The exhaust of a laboratory vacuum pump, up to 8.6 L/s of air with oil mist and water vapour from a bath at up to 80 °C, has to pass from the oil box into a hose of 14 mm bore that is pushed on by hand and can back up to 0.3 bar. The box offers an upright G3/4 port, threaded from 3 to 19 mm below its top face, with a counterbore 32 mm wide and 1.6 mm deep for a 26 × 2 mm O-ring; there are 73 mm of height above that face, and the connection is screwed in by hand. In transit a soft cap grips it with a 15.3 mm bead, 16 mm below the tip, and 2,400 are needed a year.

Thread, hand grip and hose stub can be one moulding, and 2,400 a year pay for the tool. I choose glass-filled nylon, which stands the warm oil.

The stub is 15.0 mm near its tip and 15.6 mm level with the grip's rim, 24 mm lower. The 14 mm hose stretches by 7 to 12% and tightens as it goes on. At 0.3 bar the gas pushes it off with only 0.03 × 0.785 × 15.6² ≈ 6 N.

The stub's wall is about 2.2 mm, which leaves a 10.5 mm bore at the tip. The full flow passes there at 8.6 L/s / 87 mm² ≈ 100 m/s, a dynamic pressure of 0.06 bar. The bore narrows all the way to the tip, so one core draws out through the thread.

The 38 mm grip covers the O-ring's counterbore and has six ribs for the fingers. It is hollow above a 3 mm floor, so that the walls stay even and don't sink.

The model, in FreeCAD:

```python
"""Outlet nozzle."""

import math

import FreeCAD as App
import Part
from FreeCAD import Vector

PORT_D = 26.44
PLUG_L = 12
PLUG_D = 38
NOZZLE_H = 38
NOZZLE_D = 15
Z_AXIS = Vector(0, 0, 1)


def half_section(profile):
    """The half section of a round piece, from its (radius, height) corners."""
    points = [Vector(r, 0, z) for r, z in profile]
    return Part.Face(Part.makePolygon(points + points[:1]))


def level_edges(part, z):
    return [e for e in part.Edges if isinstance(e.Curve, Part.Circle) and abs(e.CenterOfMass.z - z) < 0.01]


def grip(diameter, height, rib_w):
    """A round grip with six flat ribs."""
    body = Part.makeCone(diameter / 2, diameter / 2 - height / 50, height)
    body = body.makeChamfer(1, level_edges(body, height))

    rib_h = height - 1.2
    inset = rib_h * math.tan(math.radians(1.2))
    x1, x2 = -diameter / 2 - 3, -diameter / 2 + 3
    sections = []
    for y, z in [(rib_w / 2, 0), (rib_w / 2 - inset, rib_h)]:
        sections.append(Part.makePolygon([
            Vector(x1, -y, z), Vector(x2, -y, z), Vector(x2, y, z), Vector(x1, y, z), Vector(x1, -y, z)]))
    rib = Part.makeLoft(sections, True, True)
    rib = rib.common(Part.makeCone(diameter / 2 + 1, diameter / 2 + 1 - inset, rib_h))
    ribs = [rib.rotated(Vector(0, 0, 0), Z_AXIS, 60 * i) for i in range(6)]
    return body.multiFuse(ribs).removeSplitter()


r = NOZZLE_D / 2
part = grip(PLUG_D, 13, 8)
part = part.cut(Part.makeCone(15.8, 16.1, 10, Vector(0, 0, 3)))
outside = half_section([(0, -PLUG_L), (PORT_D / 2 - 1, -PLUG_L), (PORT_D / 2, 1 - PLUG_L), (PORT_D / 2, 3), (r + 0.45, 3), (r, NOZZLE_H - 1), (r - 0.7, NOZZLE_H), (0, NOZZLE_H)])
part = part.fuse(outside.revolve(Vector(0, 0, 0), Z_AXIS, 360)).removeSplitter()
bore = half_section([(0, -PLUG_L), (10.2, -PLUG_L), (9.8, -1), (r - 1.75, 0), (r - 2.25, NOZZLE_H), (0, NOZZLE_H)])
part = part.cut(bore.revolve(Vector(0, 0, 0), Z_AXIS, 360)).removeSplitter()
part = part.makeFillet(1, level_edges(part, 3))

result = part
Part.show(result)
```
